Each robot has two satellite antennas, and each stands on one of these at the deck's edge, so 120 are needed a year. From a datum on the deck, with x outboard, the antenna's axis must be at x 64, but a frame bar under the deck begins at x 31, so the screws from below come through at x 12, y ±19 (M6), and the cable's feed-through stands at x 17, y 0: 15 mm wide and 19 mm high, with an elbow that reaches 27 mm outboard. The antenna weighs 45 g, is 38 mm across and has an M8 stud 8 mm long with its cable below; a deck screw's head limits the width to y ±33, and sun, rain and knocks are to be expected.

The antenna must stand further out than any screw can reach, so the piece is a small hollow bracket. Its base ends at x 56, and a sloping wall carries the top out to x 94. The load is only 45 g, so 4 mm walls of PA12 are ample. At 120 a year I print it from nylon powder and need no mould. It is painted against the sun.

The underside is open, which lets the loose powder out and gives the elbow and cable their room. At 39 mm high it clears the feed-through, and at 60 mm wide it misses the deck screw.

Two 18 mm bosses take heat-set M6 inserts. The 20 mm between them lets the 15 mm feed-through pass. A third boss, 20 mm across, hangs under the top for the antenna's M8 insert. Its hole is open below, so the cable drops straight into the hollow.

The model, in CadQuery:

```python
"""Antenna mount."""

import cadquery as cq

BOTH = (-1, 1)
MOUNT_BASE = 56
MOUNT_TOP = 94
MOUNT_D = 60
MOUNT_H = 39
MOUNT_STEP = 7
ANTENNA_X = 64
MOUNT_SCREWS = [(12, s * 19) for s in BOTH]
INSERT_HOLE, INSERT_L = {6: 8, 8: 9.6}, 12.7  # for heat-set inserts with knurls of 8.7 and 10.1

mount = (
    cq.Workplane("XZ")
    .polyline([(0, 0), (MOUNT_BASE, 0), (MOUNT_BASE, MOUNT_STEP), (MOUNT_TOP, MOUNT_H - 2), (MOUNT_TOP, MOUNT_H), (0, MOUNT_H)])
    .close()
    .extrude(MOUNT_D / 2, both=True)
)
hollow = (  # hollow, with the lead's way
    cq.Workplane("XZ")
    .polyline([(4, 0), (MOUNT_BASE - 4, 0), (MOUNT_BASE - 4, MOUNT_STEP + 2), (MOUNT_TOP - 9, MOUNT_H - 4), (4, MOUNT_H - 4)])
    .close()
    .extrude(MOUNT_D / 2 - 4, both=True)
)
mount = mount.cut(hollow)

screws = cq.Workplane("XY").pushPoints(MOUNT_SCREWS)
antenna = cq.Workplane("XY", origin=(ANTENNA_X, 0, MOUNT_H))

mount = mount.union(screws.circle(18 / 2).extrude(MOUNT_H))
mount = mount.union(antenna.circle(20 / 2).extrude(-INSERT_L))

screw_holes = cq.Workplane("XY").pushPoints(MOUNT_SCREWS).circle(INSERT_HOLE[6] / 2).extrude(INSERT_L + 3)
antenna_hole = (
    cq.Workplane("XY", origin=(ANTENNA_X, 0, MOUNT_H))
    .circle(INSERT_HOLE[8] / 2)
    .extrude(-INSERT_L)
)

result = mount.cut(screw_holes).cut(antenna_hole)
```
